- Job: the lengthwise member at mid height in the stern half of an underwater vehicle's side frame.
- It is welded between two upright round posts, 60 mm in diameter, with their axes 890 mm apart. Datum: the stern post's axis.
- Two cross beams are welded to its inner side, at 200 and 760 mm. Their ends are already hollowed for a round of 60 mm.
- The beams carry two thrusters, a deck and a junction box. On a 3 g hoist this rail's share is 1.2 kN downward. Each thruster adds 550 N along the rail, 190 mm below its axis.
- Sea water to 3,000 m (30 MPa), then storage on deck.
- Four a year.

The beams' hollowed ends fix the outside at 60 mm; the wall is mine to choose. Taking the whole 1.2 kN at mid-span on free ends gives 1,200 × 890 / 4 = 267 N m. A 5 mm wall has a section modulus of 10,980 mm³, so it sees 24 MPa, and the thrust's moment of 550 × 190 mm adds under 10 MPa. That is well under the 110 MPa or so at which welded 6061-T6 yields.

Sealed, the tube would see about 196 MPa of hoop stress at depth, more than its welds could take. So it floods: two 8 mm holes, 110 mm from each post's axis, go through the underside, where they also drain it on deck.

It is sawn from stock tube. Both ends are coped to a 30 mm radius, and the cope's thin horns are sawn off square 18 mm from the post's axis, which leaves an open groove for the weld.

The model, in FreeCAD:

```python
"""Aft mid rail."""

from math import sqrt
import FreeCAD as App
import Part
from FreeCAD import Vector

FORE = Vector(1, 0, 0)
UP = Vector(0, 0, 1)

TUBE_D, TUBE_WALL = 60, 5
POST_X = 890
FLOOD_D, FLOOD_FROM_END = 8, 110  # every tube floods and drains


def pipe(d, wall, start, end):
    outer = Part.makeCylinder(d / 2, end - start, Vector(start, 0, 0), FORE)
    bore = Part.makeCylinder(d / 2 - wall, end - start, Vector(start, 0, 0), FORE)
    return outer.cut(bore)


# the saw cut's distance from the mating tube's axis
cut = int(sqrt((TUBE_D / 2) ** 2 - (TUBE_D / 2 - TUBE_WALL) ** 2)) + 2
tube = pipe(TUBE_D, TUBE_WALL, cut, POST_X - cut)

# copes around the upright posts
for x in (0, POST_X):
    post = Part.makeCylinder(TUBE_D / 2, 5 * TUBE_D, Vector(x, 0, -2.5 * TUBE_D), UP)
    post.rotate(Vector(x, 0, 0), UP, 90)  # keeps the seam out of the cope
    tube = tube.cut(post)

# flood holes, through the lower wall only
for x in (FLOOD_FROM_END, POST_X - FLOOD_FROM_END):
    tube = tube.cut(Part.makeCylinder(FLOOD_D / 2, 12, Vector(x, 0, -TUBE_D / 2), UP))

result = tube
Part.show(result)
```
